This shaft drives the last wheel of a conveyor gearbox, with 82 N m at 62 rpm in either direction, in an oil bath. Measured from the back face of its front bearing cone, the output wheel's teeth (53, module 2, 12 degrees left-hand) lie at 3 to 47 mm, 67.47 mm from the shaft's axis; the rear cone backs at 50 mm, both bearings being 30204 with 20 mm bores and 14 mm wide cones, and behind it follow a 2 mm ring and a driving wheel with a 20 mm bore and a 6 x 6 key, from 66 to 98.5 mm; its teeth (55, module 1.25, 12 degrees right-hand) lie at 72.5 to 98.5 mm. Another gear sweeps past at 103.5 mm, so the shaft must end before it. The ratio of the pair is 53:13, the maker can't grind tooth flanks, and the yearly need is 6,000.

A 13-tooth pinion of module 2 is 23 mm across at the root. Bored for a 20 mm shaft it would keep 1.5 mm under the teeth, less than a keyway is deep, so pinion and shaft are one piece.

The same 1.5 mm lets the hob run out over the journals without touching them. The teeth are 50 mm wide and overlap the wheel by 3 mm at each end, and their end faces are the shoulders for both bearings. Thirteen teeth would be undercut, so the profile is shifted outwards by 0.35 module.

The teeth carry 82 / 0.0133 = 6.2 kN. 20MnCr5 is turned, hobbed and carburised, which gives hard flanks on a tough core. Only the journals are ground afterwards.

The rear journal is 52 mm long and 20 mm thick throughout, so cone, ring and wheel slide on in turn, and a circlip holds them. Its keyway leaves a 16.5 mm round: 16 x 82,000 / (π x 16.5³) = 93 MPa in torsion. The driving wheel overhangs the rear bearing, so it bends the shaft too. Its teeth push 35.1 mm from the axis, with 82 / 0.0351 = 2.3 kN around, 0.87 kN inwards and 0.5 kN lengthwise. At the keyway's front end, 17.5 mm from the middle of those teeth, this makes up to √((2.3 x 17.5)² + (0.87 x 17.5 + 0.5 x 35.1)²) = 52 N m, or 32 x 52,000 / (π x 16.5³) = 118 MPa. Together they come to √(118² + 3 x 93²) = 200 MPa, under a third of the roughly 700 MPa at which the core yields. But the bending reverses with every turn, so fatigue decides. On the full 20 mm round, bending is 32 x 52,000 / (π x 20³) = 66 MPa and torsion 52 MPa; the keyway raises them about 3 and 1.8 times, to 198 and 94 MPa. Even if the torque reversed as often, that makes √(198² + 3 x 94²) = 256 MPa, and the core endures roughly 400 MPa. The shaft ends 1.5 mm short of the passing gear.

The model, in CadQuery:

```python
"""Output pinion shaft, along Z from its front end; the brief's datum, the back face of the front cone, is at Z = 14."""

from math import acos, atan, cos, degrees, pi, radians, sin, tan
import cadquery as cq


def polar(r, angle):
    return r * cos(radians(angle)), r * sin(radians(angle))


module, count = 2, 13
HELIX, PRESSURE, SHIFT, BACKLASH = 12, 20, 0.35, 0.06  # each gear is thinned by the backlash

pitch = module * count / 2 / cos(radians(HELIX))
root = pitch + module * (SHIFT - 1.25)
tip = pitch + module * (SHIFT + 1)
lead = 2 * pi * pitch / tan(radians(HELIX))

K5 = 0.01
P9 = 0.03
start, width = 14, 50
journal, total = 20 + K5, 116
lead_in = 0.5
KEY_SEAT = (20, 6, 28, 96)  # shaft, width, length, middle
KEY_DEPTH = 3.5  # DIN 6885
CLIP = (1.2, 19)  # DIN 471: thickness, groove
CLIP_SEAT = 112.5


def teeth(start, width, over=0):
    """Helical involute teeth; the middle of a tooth lies on +X at the start."""
    pressure = atan(tan(radians(PRESSURE)) / cos(radians(HELIX)))
    base = pitch * cos(pressure)
    half = (pi / 2 + 2 * SHIFT * tan(radians(PRESSURE))) / count - BACKLASH / 2 / pitch + tan(pressure) - pressure
    low = max(base, root)
    flank = [(r, degrees(half - tan(acos(base / r)) + acos(base / r))) for r in [low + (tip + over - low) * (i / 5) ** 1.5 for i in range(6)]]
    flank[0] = (root, flank[0][1])

    section = cq.Workplane("XY", origin=(0, 0, start)).moveTo(*polar(root, -flank[0][1]))
    for i in range(count):
        middle = i * 360 / count
        rising, falling = [[polar(r, middle + side * a) for r, a in flank] for side in (-1, 1)]
        section = (
            section.spline(rising[1:], includeCurrent=True)
            .threePointArc(polar(tip + over, middle), falling[-1])
            .spline(falling[-2::-1], includeCurrent=True)
            .threePointArc(polar(root, middle + 180 / count), polar(root, middle + 360 / count - flank[0][1]))
        )
    return section.close().twistExtrude(width, 360 * width / lead)


# stepped shaft, with a lead-in on each outer corner
blank = (
    cq.Workplane("XY", origin=(0, 0, start))
    .circle(tip)
    .extrude(width)
    .faces("|Z")
    .edges()
    .chamfer(lead_in)
)
body = (
    cq.Workplane("XY")
    .circle(journal / 2)
    .extrude(total)
    .faces("|Z")
    .edges()
    .chamfer(lead_in)
    .union(blank)
)

# key seat
d, key_width, length, middle = KEY_SEAT
body = body.cut(
    cq.Workplane("YZ", origin=(d / 2 - KEY_DEPTH, 0, middle))
    .slot2D(length - P9, key_width - P9, 90)
    .extrude(KEY_DEPTH + 0.1)
)

# clip groove
thickness, groove = CLIP
body = body.cut(
    cq.Workplane("XY", origin=(0, 0, CLIP_SEAT))
    .circle(20)
    .circle(groove / 2)
    .extrude(thickness + 0.1)
)

# tooth gaps
run_out = teeth(start - 1, width + 2, over=0.1).rotate((0, 0, 0), (0, 0, 1), -360 / lead)
gaps = cq.Workplane("XY", origin=(0, 0, start - 0.5)).circle(20).extrude(width + 1).cut(run_out)

result = body.cut(gaps)
```
